Three grooved rods, 24 mm in diameter and 260 long with an M5 thread in each end, carry 25 upright wafers (3.2 kg), and this head holds the rods. With the origin under the wafers' centre line at the head's underside, the rods run along x, their axes at y = 0, z = 23.5 and at y = ±78, z = 44.4. The column below has M6 threads in its top at x = ±30, y = 42, and the head must pass a deck opening of 286 x 190 mm centred on the origin; the air is clean, and 24 are made a year.

The rods are held by their ends, so the head is a U: a floor and two end walls 260 mm apart. The opening leaves 13 mm beyond each rod end. Walls of 8 mm make the head 276 long, with 5 mm to spare at each end. The M5 heads must not use up that gap, so they are sunk 5 mm, flush, with 3 mm of wall under them.

The width is 176, which leaves 10 mm of metal outside the outer rods' axes and 7 to the opening. The walls are 55 high, 10 above those axes. The floor is 10 thick: the M6 heads are sunk 6 into it and stay clear of the rods, and 4 mm remains to clamp.

The rods' places decide how the wafers stand, so I mill the U from one 6061 plate rather than screw three plates together, and drill and counterbore it from both ends. It is anodised, and weighs about 1.6 kg.

The part in build123d (millimetres):

```python
"""Pusher head."""

import math
from collections import namedtuple
from build123d import *

WAFER_D = 300
CAP = "ISO4762"
SUNK = "ISO10642"
CLEARANCE = {3: 3.4, 4: 4.5, 5: 5.5, 6: 6.6, 8: 9, 10: 11, 12: 13.5}
CAP_HEAD = {3: 5.5, 4: 7, 5: 8.5, 6: 10, 8: 13, 10: 16}
Screws = namedtuple("Screws", "kind m length grip seats sink hole", defaults=(0, 0))
UP, DOWN, LEFT, RIGHT, FRONT, BACK = (0, 0, 1), (0, 0, -1), (-1, 0, 0), (1, 0, 0), (0, -1, 0), (0, 1, 0)
ACROSS = {UP: RIGHT, DOWN: RIGHT, FRONT: RIGHT, BACK: LEFT, RIGHT: BACK, LEFT: FRONT}
ABOVE, BELOW = (Align.CENTER, Align.CENTER, Align.MIN), (Align.CENTER, Align.CENTER, Align.MAX)
HERE, CUT = Location(), Mode.SUBTRACT


def several(value):
    return value if isinstance(value, (list, tuple, range)) else [value]


def both(half, middle=0):
    return (middle - half, middle + half)


def spaced(count, pitch, middle=0):
    return [middle + pitch * (k - (count - 1) / 2) for k in range(count)]


def seat(x, y, z, out=UP, along=None):
    """A place on a face, its z pointing out of that face."""
    return Location(Plane((x, y, z), along or ACROSS[out], out))


def grid(xs, ys, zs, out=UP, along=None):
    return [seat(x, y, z, out, along) for x in several(xs) for y in several(ys) for z in several(zs)]


def spread(frames, places):
    return [frame * place for frame in several(frames) for place in several(places)]


def heading(place, way=UP):
    return [round(v, 6) for v in (place * Pos(*way)).position - place.position]


def boss(d, z0, z1, at=HERE, mode=Mode.ADD):
    with Locations(*spread(at, Pos(0, 0, z0))):
        Cylinder(d / 2, z1 - z0, align=ABOVE, mode=mode)


def bore(d, z0, z1, at=HERE):
    boss(d, z0, z1, at, CUT)


def pad(sketch, z0, z1, at=HERE, mode=Mode.ADD):
    """Extrudes a sketch from z0 to z1 of each place."""
    for place in several(at):
        extrude(place * Pos(0, 0, z0) * sketch, z1 - z0, dir=heading(place), mode=mode)


def clear(screws, at=HERE):
    """Clearance holes for a set of screws, counterbored or countersunk as their heads need."""
    seats, d = spread(at, screws.seats), screws.hole or CLEARANCE[screws.m]
    bore(d, -screws.grip, 0, seats)
    if screws.sink:
        bore(CAP_HEAD[screws.m] + 1, 0, screws.sink, seats)
    if screws.kind == SUNK:
        with Locations(*seats):
            Cone(d / 2, 1.12 * screws.m, 1.12 * screws.m - d / 2, align=BELOW, mode=CUT)


def outline(corners):
    """A polygon of (x, y) or (x, y, corner radius)."""
    if sum(a[0] * b[1] - b[0] * a[1] for a, b in zip(corners, [*corners[1:], corners[0]])) < 0:
        corners = corners[::-1]
    with BuildSketch() as shape:
        Polygon(*[corner[:2] for corner in corners], align=None)
        for x, y, radius in (corner for corner in corners if corner[2:] and corner[2]):
            fillet(shape.vertices().sort_by_distance((x, y, 0))[0], radius)
    return shape.sketch


def mirrored(half):
    """The corners of an outline that is symmetric about y, from those on its right."""
    return [*half, *[(-x, *rest) for x, *rest in half[::-1] if x]]


ROD_L = 260
GROOVE_ROOT = 12
ROD_Z, ROD_ORBIT, ROD_SPREAD = 23.5, (WAFER_D + GROOVE_ROOT) / 2, 30  # three combs on the wafers' rim let them lean half a degree
PUSHER_W, PUSHER_H = 176, 55
PUSHER_COMBS = [seat(0, ROD_ORBIT * math.sin(a), ROD_Z + ROD_ORBIT * (1 - math.cos(a)), RIGHT) for a in map(math.radians, spaced(3, ROD_SPREAD))]
PUSHER_HEAD_SCREWS = Screws(CAP, 6, 16, 4, grid(both(30), 42, 4), 6)
PUSHER_COMB_SCREWS = Screws(CAP, 5, 16, 3, [seat(0, 0, ROD_L / 2 + 3), seat(0, 0, -ROD_L / 2 - 3, DOWN)], 5)

with BuildPart() as head:
    pad(outline(mirrored([(ROD_L / 2 + 8, 0), (ROD_L / 2 + 8, PUSHER_H), (ROD_L / 2, PUSHER_H), (ROD_L / 2, 10)])), *both(PUSHER_W / 2), seat(0, 0, 0, FRONT))
    clear(PUSHER_HEAD_SCREWS)
    clear(PUSHER_COMB_SCREWS, PUSHER_COMBS)

result = head.part
```
